Needed 30,000 times a year: the roof of a small boat servo, which also hangs the servo in its tray and carries the output shaft. In mm, heights from the servo's base and x from its middle, it meets the case below at 15.8 (22.8 x 12.1, lips 0.6 high), takes four 1.0 screws ending at 19.1 at x ±10.1, y ±4.75, and rests on a tray at 16.3 with an opening of 23.5 x 12.7 and screws 28.5 apart needing 1.8 holes. The output gear at x -5.4 is 9.8 across up to 22.8 (another below 17.1 is 10.06), with a 5.0 hub to 23.45, a 4.1 journal to 24.8, and a 40° lug (radius 2.8 to 4.9, top 23.65) to be stopped 97° either side of pointing away from the motor, at 0.11 N m; at x 0.6 a gear 9.55 across to 19.4 and 3.8 across to 22.8 turns on a 1.0 pin ending at 23.8, and the horn pulls sideways with 11 N.

The gears need height only over their two axes, so the roof stays at 20.8 mm, slopes down 0.7 mm at the motor end, and rises to 24.6 mm in an 11.8 mm tower with a 6 mm lobe. Glass-filled nylon is stiff enough for the tabs and takes the screws' threads directly, in 0.85 mm pilots that they enter by 3.3 mm.

The journal runs in a plain 4.17 mm bore, which a small collar lengthens to 1.2 mm. The pin's top stands in a blind 1.01 mm socket, so the pin is held at both ends and cannot climb out.

Two 25° shoulders under the tower's ceiling stop the lug. At its mean radius of 3.85 mm the stall torque is 29 N, on 2.1 x 0.6 mm of contact. Between them a 0.2 mm track lets the lug pass.

The tabs are 1.7 mm thick and span 32.2 mm. A 0.5 mm blend eases the corner where they meet the case on top.

The part in build123d (millimetres):

```python
"""Top cover."""

import math
from build123d import *

UP = (Align.CENTER, Align.CENTER, Align.MIN)
DOWN = (Align.CENTER, Align.CENTER, Align.MAX)
WALL = 1.0
DRAFT = 0.6  # degrees
PLAY = 0.05  # a side, where one piece sits in another
GAP = 0.1  # takes up the scatter of a moulding or board
LEAD_IN = 0.15  # chamfer of bores, pins and lips
CASE_L, CASE_W, CASE_R = 23.0, 12.3, 0.4
LOW_SEAM, HIGH_SEAM, SHOULDER = 5.8, 15.8, 20.8
SLOPE_X, SLOPE_DROP, SLOPE_BLEND = 4.5, 0.7, 20.0
EDGE_R = 0.2
INSIDE_R = 0.3  # of the mouldings' inside corners
TOWER_D, LOBE_D, TOWER_TOP, WAIST_R = 11.8, 6.0, 24.6, 0.8
COLLAR_D, COLLAR_H = 5.4, 0.2
DIMPLE_D, SMALL_DIMPLE_D, SMALL_DIMPLE_X, DIMPLE_DEPTH = 1.6, 1.1, -1.4, 0.2
TAB_SPAN, TAB_W, TAB_T, TAB_Z, TAB_R = 32.2, 11.3, 1.7, 16.3, 0.9  # for the 23.5 x 12.7 tray of a 9 g servo
TAB_PITCH, TAB_HOLE, TAB_BLEND = 28.5, 1.8, 0.5
RECESS_H = 1.1
LIP_T, LIP_H, LIP_CORNER = 0.45, 0.6, 3.0  # half-lap at both seams
DECK_Z, DECK_T = 14.0, 0.8  # underside and thickness of the gear deck
SCREW_L = 18.0
SCREW_X, SCREW_Y, SCREW_HOLE, SCREW_PILOT, BOSS_D = 10.1, 4.75, 1.2, 0.85, 2.6
TIP_ROOM = 0.5  # beyond a screw's point
OUTPUT_X, SHAFT_GAP = -5.4, 6.0
PIN_X = OUTPUT_X + SHAFT_GAP
MESHES = [(0.2, 9, 47), (0.2, 11, 49), (0.25, 11, 37), (0.4, 7, 23)]  # module, pinion, wheel
PROFILES = [(20, 0.5, 0.9, 1.05, 0.3), (20, 0.5, 0.95, 1.15, 0.25), (25, 0.6, 0.83, 1.2, 0.15), (25, 0.4, 0.85, 1.15, 0.15)]
FACE = [0.8, 1.0, 2.0, 3.1]  # of the wheels of gears 1 to 3 and the output gear
END_FLOAT, FACE_GAP, TIP_GAP = 0.15, 0.3, 0.15  # of each stack of gears, from wheel to wheel, and from tooth tips to the case
PAD_D, PAD_H = 2.6, 0.2  # thrust pads of gears 1 to 3, and the height of the first
GEAR_Z = [DECK_Z + DECK_T + PAD_H + sum(FACE[:k]) + k * FACE_GAP for k in range(len(FACE))]  # undersides
GEAR_TOP = [GEAR_Z[2], GEAR_Z[3], GEAR_Z[3] + FACE[3]]  # gear 3 stands on gear 1, and the output gear on gear 2
PIN_D, PIN_L, PIN_Z, PIN_SPARE = 1.0, 10.0, 13.8, 0.25  # ISO 8734 dowel, and room for its length's tolerance
JOURNAL_PLAY = 0.07
PIN_PLAY = 0.01
JOURNAL_D, HUB_D = 4.1, 5.0
TRAVEL, OVERTRAVEL = 90, 7  # the controller's range, and on from there to the stops
LUG_ANGLE, STOP_ANGLE, LUG_TRACK = 40, 25, 0.2  # the stop lug, its shoulders, and its track in the tower's ceiling
SCREWS = [(sx * SCREW_X, sy * SCREW_Y) for sx in (-1, 1) for sy in (-1, 1)]


def level(z, down=False):
    """A sketch plane at that height, facing up or down."""
    return Plane((0, 0, z), x_dir=(1, 0, 0), z_dir=(0, 0, -1 if down else 1))


def lean(z):
    """How far the drafted case has drawn in at that height."""
    return abs(z - LOW_SEAM) * math.tan(math.radians(DRAFT))


def case_outline(z, inset=0.0, down=False):
    inset += lean(z)
    with BuildSketch(level(z, down)) as sketch:
        RectangleRounded(CASE_L - 2 * inset, CASE_W - 2 * inset, CASE_R)
    return sketch.sketch


def case_room(z, down=False):
    """The inside of the case, between its four screw bosses."""
    inset = WALL + lean(z)
    with BuildSketch(level(z, down)) as sketch:
        Rectangle(CASE_L - 2 * inset, CASE_W - 2 * inset)
        with Locations(*SCREWS):
            Circle(BOSS_D / 2, mode=Mode.SUBTRACT)
        fillet(sketch.vertices(), INSIDE_R)
    return sketch.sketch


def lip(z, play=0.0, down=False):
    """The four lips of a seam or, with play, their rebates."""
    outer, inner = WALL - LIP_T + lean(z) - play, WALL + lean(z) + 2 * play
    with BuildSketch(level(z, down)) as sketch:
        Rectangle(CASE_L - 2 * outer, CASE_W - 2 * outer)
        Rectangle(CASE_L - 2 * inner, CASE_W - 2 * inner, mode=Mode.SUBTRACT)
        with GridLocations(CASE_L, CASE_W, 2, 2):
            Rectangle(2 * (LIP_CORNER - play), 2 * (LIP_CORNER - play), mode=Mode.SUBTRACT)
    return sketch.sketch


def sector(z, inner, outer, start, end, x=0.0):
    with BuildSketch(level(z)) as sketch:
        with BuildLine():
            small = CenterArc((x, 0), inner, start, end - start)
            large = CenterArc((x, 0), outer, start, end - start)
            Line(small @ 0, large @ 0)
            Line(small @ 1, large @ 1)
        make_face()
    return sketch.sketch


def tip_radius(mesh, pinion):
    (module, small, large), (_, shift, small_tip, large_tip, _) = MESHES[mesh], PROFILES[mesh]
    return module * (small / 2 + shift + small_tip if pinion else large / 2 - shift + large_tip)


def gear_room(z, top, x, mesh, pinion=False):
    """A circle at z that, drawn in by the draft, still clears a gear's tips at the height top."""
    with BuildSketch(level(z)) as sketch:
        with Locations((x, 0)):
            Circle(tip_radius(mesh, pinion) + TIP_GAP + lean(top) - lean(z))
    return sketch.sketch


ceiling, tower_ceiling, lobe_ceiling = SHOULDER - WALL, TOWER_TOP - WALL, GEAR_TOP[2] + END_FLOAT
end = CASE_L / 2
with BuildPart() as cover:
    extrude(case_outline(HIGH_SEAM), SHOULDER + WALL - HIGH_SEAM, taper=DRAFT)
    with BuildSketch(Plane.XZ) as slope:
        Polygon((-end, SHOULDER), (SLOPE_X, SHOULDER), (end, SHOULDER - SLOPE_DROP), (end, TOWER_TOP), (-end, TOWER_TOP), align=None)
        fillet(slope.vertices().sort_by_distance((SLOPE_X, SHOULDER, 0))[0], SLOPE_BLEND)
    extrude(amount=CASE_W, both=True, mode=Mode.SUBTRACT)
    fillet([e for e in cover.edges() if e.bounding_box().min.Z > ceiling and (e.bounding_box().size.X > PLAY or abs(e.center().X) > end - WALL)], EDGE_R)
    # Gear tower and the lobe over the gear pin
    with BuildSketch(level(ceiling)) as tower:
        with Locations((OUTPUT_X, 0)):
            Circle(TOWER_D / 2)
        with Locations((PIN_X, 0)):
            Circle(LOBE_D / 2)
        fillet([v for v in tower.vertices() if abs(v.Y) > WALL], WAIST_R)
    extrude(amount=TOWER_TOP - ceiling, taper=DRAFT)
    fillet(cover.faces().sort_by(Axis.Z)[-1].edges(), EDGE_R)
    with Locations((OUTPUT_X, 0, TOWER_TOP)):
        Cone(COLLAR_D / 2, COLLAR_D / 2 - COLLAR_H, COLLAR_H, align=UP)
    for x, d in ((PIN_X, DIMPLE_D), (SMALL_DIMPLE_X, SMALL_DIMPLE_D)):
        with Locations((x, 0, TOWER_TOP)):
            Cone(d / 2 - DIMPLE_DEPTH, d / 2, DIMPLE_DEPTH, align=DOWN, mode=Mode.SUBTRACT)
    # Mounting tabs
    with BuildPart() as tabs:
        with BuildSketch(level(TAB_Z)):
            RectangleRounded(TAB_SPAN, TAB_W, TAB_R)
        extrude(amount=TAB_T, taper=DRAFT)
        fillet(tabs.faces().sort_by(Axis.Z)[-1].edges(), EDGE_R)
        with Locations(level(TAB_Z + TAB_T)), GridLocations(TAB_PITCH, 0, 2, 1):
            CounterSinkHole(TAB_HOLE / 2, TAB_HOLE / 2 + GAP, counter_sink_angle=90)
    # Blends at the tabs' roots
    with BuildSketch(Plane.XZ):
        root = (end - lean(TAB_Z + TAB_T + TAB_BLEND), TAB_Z + TAB_T)
        with Locations(root):
            Rectangle(2 * TAB_BLEND, 2 * TAB_BLEND)
            with Locations((TAB_BLEND, TAB_BLEND)):
                Circle(TAB_BLEND, mode=Mode.SUBTRACT)
        mirror(about=Plane.YZ)
    extrude(amount=TAB_W / 2 - EDGE_R - PLAY, both=True)
    # Gear room, whose ceiling follows the slope from just past gear 3
    with BuildPart(mode=Mode.SUBTRACT):
        extrude(case_room(HIGH_SEAM), ceiling - HIGH_SEAM, taper=DRAFT)
        for x, k in ((OUTPUT_X, 1), (PIN_X, 2)):
            top = GEAR_Z[k] + FACE[k] + FACE_GAP
            extrude(gear_room(HIGH_SEAM, top, x, k), top - HIGH_SEAM, taper=DRAFT)
        with BuildSketch(Plane.XZ):
            Polygon((SLOPE_X + WALL, ceiling), (end, ceiling - SLOPE_DROP), (end, ceiling), align=None)
        extrude(amount=CASE_W, both=True, mode=Mode.SUBTRACT)
        for x, pinion in ((OUTPUT_X, False), (PIN_X, True)):
            extrude(gear_room(HIGH_SEAM, GEAR_TOP[2], x, 3, pinion), tower_ceiling - HIGH_SEAM, taper=DRAFT)
        extrude(lip(HIGH_SEAM, PLAY), LIP_H + PLAY)
    # Boss over gear 3, and the stop lug's track between two shoulders
    with Locations((PIN_X, 0, lobe_ceiling)):
        Cone(PAD_D / 2 - LEAD_IN, PAD_D / 2, tower_ceiling - lobe_ceiling, align=UP)
    free, inner, shoulder_z = 180 - TRAVEL - OVERTRAVEL - LUG_ANGLE / 2, HUB_D / 2 + TIP_GAP, lobe_ceiling + GAP
    extrude(sector(tower_ceiling, inner, tip_radius(3, False) + GAP, free, 360 - free, OUTPUT_X), LUG_TRACK, mode=Mode.SUBTRACT)
    for start in (free - STOP_ANGLE, -free):
        extrude(sector(shoulder_z, inner, (TOWER_D - WALL) / 2, start, start + STOP_ANGLE, OUTPUT_X), tower_ceiling - shoulder_z + GAP)
    # Output bearing, pin socket and screw pilots, each with a lead-in
    with Locations(level(tower_ceiling, down=True)), Locations((OUTPUT_X, 0)):
        CounterSinkHole((JOURNAL_D + JOURNAL_PLAY) / 2, (JOURNAL_D + JOURNAL_PLAY) / 2 + LEAD_IN, counter_sink_angle=90)
    with Locations(level(lobe_ceiling, down=True)), Locations((PIN_X, 0)):
        CounterSinkHole((PIN_D + PIN_PLAY) / 2, PIN_D / 2 + LEAD_IN, PIN_Z + PIN_L + PIN_SPARE - lobe_ceiling, 90)
    with Locations(level(HIGH_SEAM, down=True)), Locations(*SCREWS):
        CounterSinkHole(SCREW_PILOT / 2, SCREW_HOLE / 2, RECESS_H + SCREW_L + TIP_ROOM - HIGH_SEAM, 90)

result = cover.part
```
